- Closes the front of a loader arm's hollow knee and works as its flange: up to about 30 kN along it.
- Two 8 mm cheeks stand 80 mm apart inside. Datum: the carriage pin; x along the arm, z square to it. The cheeks' front edge runs through (35, 41), (-98, 155), (-403, 676) and (-433, 801).
- A 70 mm boss at (-446, 905) and an 80 mm hub at the datum must stay free.
- On one of each machine's two arms, an angle sensor sits at (-214, 337) on two M6 screws 64 mm apart along the edge. Its 5 mm lead enters the knee 75 mm nearer the carriage pin.
- A tube clamp, 30 mm long and 34 mm wide across the strip, sits 170 mm from the sensor, away from the carriage pin and 23 mm off the middle, on two M6 screws 20 mm apart across the strip.
- Outdoors, sprayed with water.
- 40 a year.

The strip follows the cheeks, so I cut it from 6 mm S355 and fold it, 80 mm wide. It lies 9 mm inside the cheeks' edges, and up to 37 mm at the hub's end, where they swing forward. That leaves a corner for an outside weld along both sides.

The tube clamp reaches 23 + 17 = 40 mm from the middle, right into that corner, and on a weld it couldn't sit flat. So I leave the weld out for 50 mm at the clamp, on that side only: the clamp's own 30 mm and 10 mm beyond each end. The seam is 810 mm long and can spare it. Sealant closes the slit. The clamp would still touch the cheek, so I ask its designer to take 1 mm off that side.

It needs one real bend, 17 degrees, near the upper boss. The long run below is practically straight, and that gives the sensor a flat seat. Both ends stop well short of the boss and the hub.

The sensor and the clamp get M6 threads in the strip itself, since nobody can hold a nut inside the closed knee. A 14 mm hole takes the lead in a grommet. On the arm without a sensor, a blind grommet and two M6 x 10 screws close the holes. At that hole 66 x 6 mm of steel is left: 30 kN gives 76 MPa, far below 355.

CAD program (build123d, mm):

```python
"""Knee top. The origin is the arm's pivot; the brief's datum, the carriage pin, lies at x = 2388, z = -691."""

import math
from build123d import *

RIGHT, LEFT = SIDES = (-1, 1)
DOWNWARD = (Align.CENTER, Align.CENTER, Align.MAX)
LEAD_HOLE = 14
SENSOR_LEAD_AT = (-75, 0)
TUBE_W = 80
STRIP_T = 6
LINE_ASIDE = -23
LINE_CLAMP_AT = 170  # the outside weld on the clamp's side is left out here, for 25 either way
LINE_CLAMP = (30, 34, 26)
ARM_SENSOR_AT, SENSOR_SCREWS = 0.35, [(-32, 0), (32, 0)]  # the sensor's place as a share of the strip's long run, from the carriage pin's end, and its screws
KNEE_TOP_PATH = [(2325, -615), (2280, -536), (1976, -17), (1948, 100)]


def outline(corners):
    """A sketch through corners (x, y), or (x, y, radius) where one is rounded."""
    with BuildSketch(mode=Mode.PRIVATE) as shape:
        Polygon(*[corner[:2] for corner in corners], align=None)
        for x, y, radius in (corner for corner in corners if len(corner) == 3):
            fillet(shape.vertices().sort_by_distance((x, y, 0))[0], radius)
    return shape.sketch


def polar(centre, reach, angle):
    return centre[0] + reach * math.cos(math.radians(angle)), centre[1] + reach * math.sin(math.radians(angle))


def bend_radius(thickness):
    return thickness if thickness < 4 else 1.25 * thickness if thickness < 6 else 1.5 * thickness if thickness < 12 else 2 * thickness


def bent_section(path, thickness):
    """The section of a folded strip; the metal lies to the left of the path."""
    points = [Vector(point) for point in path]
    ways = [(b - a).normalized() for a, b in zip(points, points[1:])]
    near, far = [], []
    for point, before, after in zip(points, ways[:1] + ways, ways + ways[-1:]):
        mitre = (before + after).normalized()
        other = point + Vector(-mitre.Y, mitre.X) * (thickness / mitre.dot(before))
        turn, inner = before.cross(after).Z, bend_radius(thickness)
        radii = [(), ()] if abs(turn) < 1e-6 else [(inner + thickness,), (inner,)][::1 if turn > 0 else -1]
        near.append((point.X, point.Y, *radii[0]))
        far.append((other.X, other.Y, *radii[1]))
    return outline(near + far[::-1])


def facing(at, way, x_dir=None):
    """The place at a point whose z points that way."""
    return Location(Plane(origin=at, z_dir=way, x_dir=x_dir))


def across(point, y, way, angle=0):
    """The place at a point of the side view whose z points along y, with its x at that angle."""
    x, z = polar((0, 0), 1, angle)
    return facing((point[0], y, point[1]), (0, way, 0), (x, 0, z))


def knee_strip(path):
    with BuildPart() as strip:
        extrude(Plane.XZ * bent_section(path, STRIP_T), TUBE_W / 2, both=True)
    return strip.part


KNEE_RUN = Vector(KNEE_TOP_PATH[2]) - Vector(KNEE_TOP_PATH[1])
ARM_SENSOR = across(tuple(Vector(KNEE_TOP_PATH[1]) + KNEE_RUN * ARM_SENSOR_AT), 0, RIGHT, math.degrees(math.atan2(KNEE_RUN.Y, KNEE_RUN.X))) * Rot(90,
        0, 0)
LINE_SCREWS = [(LINE_CLAMP_AT, LINE_ASIDE + way * (LINE_CLAMP[1] / 2 - 7)) for way in SIDES]

with BuildPart() as strip:
    add(knee_strip(KNEE_TOP_PATH))
    with Locations(ARM_SENSOR), Locations(*SENSOR_SCREWS, *LINE_SCREWS):
        Cylinder(3, STRIP_T, align=DOWNWARD, mode=Mode.SUBTRACT)
    with Locations(ARM_SENSOR * Pos(SENSOR_LEAD_AT)):
        Cylinder(LEAD_HOLE / 2, STRIP_T, align=DOWNWARD, mode=Mode.SUBTRACT)

result = strip.part
```
